Between a valve's push rod and its thin metal diaphragm sits a small pusher, which this brief covers. Take the diaphragm's top in the middle, valve shut, as zero. A flat-ended 4.9 mm rod pushes down at 5.0 mm with up to 385 N; the piece then moves up 0.5 mm as the valve opens, followed by the sprung diaphragm. The force must reach a soft seat ring, 5.8 to 9.3 mm in diameter, under the diaphragm. The ring's top is dished: it rises 0.08 mm from its inner to its outer edge, on a 50 mm radius that would start level at 3 mm diameter. The bonnet round it has a 14.3 mm recess up to 2.5 and a 9 mm guide bore from there to 6.4. The diaphragm, two 0.12 mm plies free over 24.5 mm, has to last millions of strokes at 200 °C. It keeps the process gas below. 800 a year.

What decides the shape is the foil's fatigue life: it must not bend over an edge. So the foot is flat over only 3 mm and then curves away at 50 mm radius, rising 0.3 mm by its 14 mm rim. The foils roll onto it as the valve opens and shuts.

The foot reaches well past the 9.3 mm seat ring, whose dished top follows the same curve, so the whole ring is loaded, and clears the recess by 0.15 mm all round. It is 1.2 mm thick in the middle.

Above it an 8.9 mm shank runs in the 9 mm bore and keeps the foot centred. With 0.1 mm of play, so short a guide alone would let it tilt by almost 3°; the rod's flat end above and the diaphragm below hold it square. Less its chamfer, 2.2 mm of it is guided when shut and 2.7 when open. The shank ends at 5.0 mm, where the rod simply rests on it; the diaphragm pushes the piece back up, so no fastening is needed.

It is turned from 316, foot and shank on one axis. The rod's 385 N make about 27 MPa on the top, even if the rod's edge is broken by 0.3, and plain 316 bears that easily.

The part in FreeCAD (millimetres):

```python
"""Button. Its foot is gently crowned, so that the foils roll onto it and bend over no edge."""

from math import sqrt

import FreeCAD as App
import Part
from FreeCAD import Vector

BREAK = 0.3
PLAY = 0.1
BUTTON_D = 9
BUTTON_H = 5
FOOT_D = 14
FOOT_T = 1.2
FOOT_FLAT = 3
FOOT_R = 50


def foot_rise(d):
    """How far the button's foot has curved up from its flat at that diameter."""
    return FOOT_R - sqrt(FOOT_R ** 2 - ((d - FOOT_FLAT) / 2) ** 2)


flat, edge, rise = FOOT_FLAT / 2, FOOT_D / 2, foot_rise(FOOT_D)
radius = (BUTTON_D - PLAY) / 2
middle = (flat + edge) / 2

outline = Part.makePolygon([
    Vector(edge, 0, rise),
    Vector(edge, 0, FOOT_T),
    Vector(radius, 0, FOOT_T),
    Vector(radius, 0, BUTTON_H - BREAK),
    Vector(radius - BREAK, 0, BUTTON_H),
    Vector(0, 0, BUTTON_H),
    Vector(0, 0, 0),
    Vector(flat, 0, 0),
])
crown = Part.Arc(
    Vector(flat, 0, 0),
    Vector(middle, 0, foot_rise(2 * middle)),
    Vector(edge, 0, rise),
).toShape()
profile = Part.Face(Part.Wire(outline.Edges + [crown]))
button = profile.revolve(Vector(0, 0, 0), Vector(0, 0, 1), 360)

result = button
Part.show(result)
```
